Where a removable wing meets the fuselage of a small aircraft, an open gutter is left along the shoulder, and air must be led over it. The fuselage's side stands 142 mm from the centre line and turns into the deck with a 20 mm radius; from there the deck climbs at 2.5° to a ridge on the centre line, which rises from 159 mm above the thrust line, 27 mm behind the wing's leading edge, to 189 mm at 177 mm and falls to 166 mm at 362 mm. The wing's root face stands about 142.5 mm out at its highest point, 173 mm up, and has to slide on and off sideways without touching. Fill the gutter over some 330 mm, starting within 30 mm of the leading edge. There is no load but the wind; 40 left-hand pieces a year.

Both neighbours curve along the length, so every cross-section differs. At 40 a year that suits printing in nylon powder, which needs no tool. The piece is 335 mm long.

Its underside follows the shoulder at a radius of 20.15 mm, which leaves 0.15 mm for glue. It begins 1.3 mm thick on the deck, 128 mm from the centre line, and swells outward to an upright face at 140.7 mm. That face stays about 2 mm clear of the wing at the closest point, so the wing slides on freely and puts no load into the fairing.

The outer edge rises to the height of the wing's upper surface, or 3 mm above the shoulder where that is higher. Eleven sections along the length are blended into one surface, which is then painted.

The part in CadQuery (millimetres):

```python
"""Left root fairing.

x runs to the left from the centre line, y aft, with the wing's leading edge at y = 753, and z up from the thrust line.
"""

import math
import cadquery as cq

BOND = 0.15  # glue line between skins and what they hold
WING_WALL = 1.4
INCIDENCE = 1.2  # the wing's flat underside lies level
FLAT_FROM, ANGLE, FULLNESS = 0.62, 10.5, (0.42, 0.22, 1.535, 0.42)
WING_Y, WING_Z, DIHEDRAL = 753, 120, 2.3
ROOT_X = 144.5
ROOT_CHORD = 510
FIREWALL_Y, KINK_Y, HALF_WIDTH = 480, 1370, 142
CROWN = 2.5  # belly and deck fall away from the seam, so that the halves leave their tools
CORNER_HIGH = 20
DECK_Z = (132, 146)  # at the firewall and at the kink
HUMP_Y, HUMP_H, HUMP_FRONT, HUMP_REAR = 930, 50, 165, 215  # the deck rises over the wing
ROOT_FAIRING_Y, ROOT_FAIRING_X, ROOT_FAIRING_T = (780, 1115), 128, 1.3  # as long as the powder bed


def tan(degrees):
    return math.tan(math.radians(degrees))


def sin(degrees):
    return math.sin(math.radians(degrees))


def cos(degrees):
    return math.cos(math.radians(degrees))


def nose(x, chord):
    """The round front of the upper half aerofoil."""
    a, b, c, d = FULLNESS
    y = FLAT_FROM * chord
    z = (chord - WING_WALL - y) * tan(ANGLE) + WING_WALL / cos(ANGLE)
    poles = [(0, 0), (0, a * z), (b * y, c * z), (y - d * y, z + d * y * tan(ANGLE)), (y, z)]
    curve = cq.Edge.makeBezier([cq.Vector(x, *p) for p in poles])
    steps = [k / 12 for k in range(13)]
    points = [curve.positionAt(t, mode="parameter") for t in steps]
    return cq.Edge.makeSpline(points, parameters=steps)


def upper_half(x, chord):
    """The upper half aerofoil, from the leading edge to the end of the flat."""
    front = nose(x, chord)
    start, end = front.startPoint(), front.endPoint()
    tail = cq.Vector(x, chord - WING_WALL + WING_WALL * sin(ANGLE), WING_WALL * cos(ANGLE))
    edges = [front, cq.Edge.makeLine(end, tail), cq.Edge.makeLine(tail, start)]
    return cq.Face.makeFromWires(cq.Wire.assembleEdges(edges))


PANEL = (
    cq.Location((0, WING_Y, WING_Z))
    * cq.Location((0, 0, 0), (0, 1, 0), -DIHEDRAL)
    * cq.Location((0, 0, 0), (1, 0, 0), -INCIDENCE)
)


def deck(y):
    """Height of the fuselage's top seam."""
    base = DECK_Z[0] + (DECK_Z[1] - DECK_Z[0]) * (y - FIREWALL_Y) / (KINK_Y - FIREWALL_Y)
    return base + HUMP_H * math.exp(-(((y - HUMP_Y) / (HUMP_FRONT if y < HUMP_Y else HUMP_REAR)) ** 2))


wing = upper_half(ROOT_X, ROOT_CHORD).moved(PANEL)


def wing_top(y):
    """Height of the wing's upper face at its root."""
    aft = cq.Workplane("XZ", origin=(0, y, 0)).rect(1000, 1000).extrude(-1000)
    rest = cq.Workplane(obj=wing.intersect(aft.val()))
    return max(v.Center().z for v in rest.vertices("<Y").vals())


def section(y):
    x, r = HALF_WIDTH - CORNER_HIGH, CORNER_HIGH + BOND
    z = deck(y) - x * tan(CROWN) - CORNER_HIGH / cos(CROWN)

    def at(angle, out=0):
        return (x + (r + out) * sin(angle), z + (r + out) * cos(angle))

    first = math.degrees(math.asin((ROOT_FAIRING_X - x) / r))
    low = at(68)
    start, crest = at(first, ROOT_FAIRING_T), at(45, ROOT_FAIRING_T)
    edge = (low[0], max(wing_top(y), low[1] + 3))
    crest = (crest[0], max(crest[1], (start[1] + edge[1]) / 2 + 0.5))
    return (
        cq.Workplane("XZ", origin=(0, y, 0))
        .moveTo(*at(first))
        .threePointArc(at(45), low)
        .lineTo(*edge)
        .spline([crest, start], includeCurrent=True)
        .close()
        .val()
    )


sections = [section(ROOT_FAIRING_Y[0] + (ROOT_FAIRING_Y[1] - ROOT_FAIRING_Y[0]) * k / 10) for k in range(11)]

result = cq.Workplane(obj=cq.Solid.makeLoft(sections))
```
